The moulded plastic links of a small robot's track are hinged together, and each hinge needs a pin. Quantity: 170,000 a year.

- Links are 42 mm wide. Along each hinge line, one link's knuckles have 1.9 mm bores and the next link's have 2.0 mm bores, which must turn freely.
- At the edge, the outer knuckle of the first link has a 2.2 mm seat, 3 mm deep, ending in a shoulder. Moulding scatter on the seat is 0.09 mm in all.
- The pin must stay in by itself on a running track, yet go in from one side by hand tool. Nothing may stand out past the links' edges.
- Track pull reaches 16 N, shared between the two sides.
- Between knuckles the pin is exposed to floor dirt and damp shoes.

At this quantity the pin should come off a heading machine, not a lathe, so it is stainless 304 wire, sheared, pointed and headed in one blow. The shank is 1.8 mm, which slides in the 1.9 mm bores and turns in the 2.0 mm ones. Half the pull on 2.5 mm² is about 3 MPa in shear.

Only the head holds. It is 2.5 mm long, with eight knurled crests at 2.29 mm that bite into the 2.2 mm seat. A plain press fit would swing between loose and splitting over the seat's scatter. Narrow crests can cut into the plastic, and the roots at 2.05 mm stay clear of even the tightest seat.

The shoulder in the link stops the head. With a length of 41 mm, both ends then lie 0.5 mm inside the track's edges. A 0.3 mm lead-in helps the point from knuckle to knuckle. The pin is blackened.

The model, in CadQuery:

```python
"""Track pin. Its point on z = 0, its knurled head at the top."""

from math import cos, degrees, radians, sin
import cadquery as cq

LEAD_IN = 0.3
TRACK_W = 42
PIN_D, PIN_L, PIN_HEAD_L = 1.8, TRACK_W - 1, 2.5
PIN_FREE = 2
KNURL_TEETH, KNURL_ROOT, KNURL_CREST, KNURL_LAND = 8, 2.05, 2.29, 0.25  # only the crests of the pin's head bite, and its roots clear the tightest seat


def polar(r, angle):
    return r * cos(radians(angle)), r * sin(radians(angle))


neck = PIN_L - PIN_HEAD_L
pin = (
    cq.Workplane("XZ")
    .polyline([(0, 0), (PIN_D / 2 - LEAD_IN, 0), (PIN_D / 2, LEAD_IN), (PIN_D / 2, neck), (PIN_FREE / 2, neck), (KNURL_CREST / 2, neck + LEAD_IN),
               (KNURL_CREST / 2, PIN_L), (0, PIN_L)])
    .close()
    .revolve(360, (0, 0), (0, 1))
)

# the knurl's grooves
half = 180 / KNURL_TEETH - degrees(KNURL_LAND / KNURL_CREST)
groove = (
    cq.Workplane("XY", origin=(0, 0, neck))
    .polyline([(KNURL_ROOT / 2, 0), polar(KNURL_CREST / 2, -half), (KNURL_CREST, 0), polar(KNURL_CREST / 2, half)])
    .close()
    .extrude(PIN_HEAD_L)
)
for i in range(KNURL_TEETH):
    pin = pin.cut(groove.rotate((0, 0, 0), (0, 0, 1), i * 360 / KNURL_TEETH))

result = pin
```
